- The left foot of a 2 kg walking robot. It holds the ankle's roll servo and stands the robot on one leg. 400 a year.
- Datum: the servo's axis, 14 mm above the floor and running fore and aft, and its case's middle; x outward, y to the heel.
- Servo: 38 mm long, 20 mm high, from x -10 to 30. Both end faces have M2 holes at x 13.5, 20 and 27, 7.25 mm above and below the axis, and one at x 27 on it. On the front face a gear lobe, 8 mm high, reaches x 17.5.
- A fork turns on discs beyond the end faces; its ears reach down to 2.75 mm above the floor.
- The ankle's pitch axis crosses at y -10. The robot's midplane is at x -32, with the other foot beyond it.
- Load: 23 N, at worst all on the toe. Wood or vinyl floors.

The fork's ears leave 2.75 mm over the floor, so the sole has to be thin: 1.5 mm aluminium, laser-cut, folded and powder-coated, with 1.25 mm to spare.

It is 80 x 127 mm. It reaches 51 mm outward but only 29 mm inward, to miss the other foot, and 65 mm ahead of the pitch axis and 62 mm behind it. Corners are clipped. Both long edges turn up 7 to 10 mm and stiffen it. With 23 N on the toe, the section beside the servo sees 23 × 53 / 18.2 = 67 MPa, not counting those edges.

Two tabs bent up from a window in the sole hold the servo's ends, 38.4 mm apart for the coat and the folding scatter. They are 9.7 mm high, 0.3 mm under the gear lobe, and rise only at the outer end to reach the screw on the axis. Slots 2 mm wide beside each tab keep the bends from tearing.

The part in CadQuery (millimetres):

```python
"""Left foot. A sole with turned-up edges; two tabs, bent up out of a window, hold the ankle roll servo.
z = 0 is the sole's underside, ANKLE_Z below the servo's axis."""

import cadquery as cq

SHEET = 1.5
BEND = 2 * SHEET
M2_CLEAR = 2.4
M3_CLEAR = 3.4
DECK = 19
MOUNT_Y = 7.25
MOUNT_X = (13.5, 20, 27)
MOUNT_END = (MOUNT_X[2], 0)
SEAT_PLAY = 0.2  # each side of the servo, for the powder coat and the brake's scatter
ANKLE_Z = 14
FOOT_IN, FOOT_OUT, FOOT_TOE, FOOT_HEEL, FOOT_CLIP, FOOT_HOLE_IN = -29, 51, -75, 52, (20, 8.5), 10
FOOT_RIM_H, FOOT_RIM_LOW, FOOT_DIP = 10, 7, (-34, -9)
TAB_FROM, TAB_TO, TAB_H, LUG_W, RELIEF = 9, 30.5, 9.7, 7, 2
FOOT_SCREWS = [MOUNT_END, (MOUNT_X[2], -MOUNT_Y)]
HEEL_SCREWS = [(x, -MOUNT_Y) for x in MOUNT_X[:2]]  # further holes, cut in both tabs; only the rear tab takes screws here

x0, x1, (clip_x, clip_y) = FOOT_IN + BEND, FOOT_OUT - BEND, FOOT_CLIP
y0, y1, root = FOOT_TOE + clip_y, FOOT_HEEL - clip_y, DECK + SEAT_PLAY + BEND
middle = (TAB_FROM + TAB_TO) / 2

# sole
sole = (
    cq.Workplane("XY")
    .polyline([(x0, y0), (FOOT_IN + clip_x, FOOT_TOE), (FOOT_OUT - clip_x, FOOT_TOE), (x1, y0),
               (x1, y1), (FOOT_OUT - clip_x, FOOT_HEEL), (FOOT_IN + clip_x, FOOT_HEEL), (x0, y1)])
    .close()
    .pushPoints([(x, y) for x in (FOOT_IN + FOOT_HOLE_IN, FOOT_OUT - FOOT_HOLE_IN) for y in (FOOT_TOE + FOOT_HOLE_IN, FOOT_HEEL - FOOT_HOLE_IN)])
    .circle(M3_CLEAR / 2)
    .extrude(SHEET)
    .edges("|Z").edges("<Y or >Y").fillet(3)
)
window = cq.Workplane("XY").center(middle, 0).rect(TAB_TO - TAB_FROM, 2 * root).extrude(SHEET)
reliefs = (
    cq.Workplane("XY")
    .pushPoints([(TAB_FROM - RELIEF / 2, 0), (TAB_TO + RELIEF / 2, 0)])
    .slot2D(2 * (root + RELIEF), RELIEF, 90)
    .extrude(SHEET)
)
sole = sole.cut(window).cut(reliefs)

# turned-up edge
rim_bend = (
    cq.Workplane("YZ", origin=(x1, 0, 0))
    .moveTo((y0 + y1) / 2, SHEET / 2)
    .rect(y1 - y0, SHEET)
    .revolve(90, (0, BEND), (-1, BEND))
)
rim = (
    cq.Workplane("YZ", origin=(FOOT_OUT - SHEET, 0, 0))
    .polyline([(y0, BEND), (y0 + 4, FOOT_RIM_H), (FOOT_DIP[0] - 2, FOOT_RIM_H), (FOOT_DIP[0], FOOT_RIM_LOW),
               (FOOT_DIP[1], FOOT_RIM_LOW), (FOOT_DIP[1] + 2, FOOT_RIM_H), (y1 - 4, FOOT_RIM_H), (y1, BEND)])
    .close()
    .extrude(SHEET)
    .edges("|X").edges(">Z").edges("<Y or >Y").fillet(2)
    .edges("|X")
    .edges(cq.selectors.BoxSelector((x1, FOOT_DIP[0] - 3, BEND + 1), (FOOT_OUT + 1, FOOT_DIP[1] + 3, FOOT_RIM_H + 1)))
    .fillet(1)
    .union(rim_bend)
)

# servo tab
tab_bend = (
    cq.Workplane("XZ", origin=(0, -root, 0))
    .moveTo(middle, SHEET / 2)
    .rect(TAB_TO - TAB_FROM, SHEET)
    .revolve(90, (0, BEND), (1, BEND))
)
tab_y = -root + BEND
lug_top = ANKLE_Z + LUG_W / 2
tab = (
    cq.Workplane("XZ", origin=(0, tab_y, 0))
    .polyline([(TAB_FROM, BEND), (TAB_FROM, TAB_H), (TAB_TO - LUG_W, TAB_H),
               (TAB_TO - LUG_W, lug_top), (TAB_TO, lug_top), (TAB_TO, BEND)])
    .close()
    .pushPoints([(x, ANKLE_Z + y) for x, y in FOOT_SCREWS + HEEL_SCREWS])
    .circle(M2_CLEAR / 2)
    .extrude(SHEET)
    .edges("|Y").edges(cq.selectors.NearestToPointSelector((TAB_FROM, tab_y, TAB_H))).fillet(1.5)
    .edges("|Y").edges(cq.selectors.NearestToPointSelector((TAB_TO - LUG_W, tab_y, TAB_H))).fillet(2)
    .edges("|Y").edges(">Z").fillet(3)
    .union(tab_bend)
)

result = (
    sole
    .union(rim)
    .union(rim.mirror("YZ", ((FOOT_IN + FOOT_OUT) / 2, 0, 0)))
    .union(tab)
    .union(tab.mirror("XZ"))
)
```
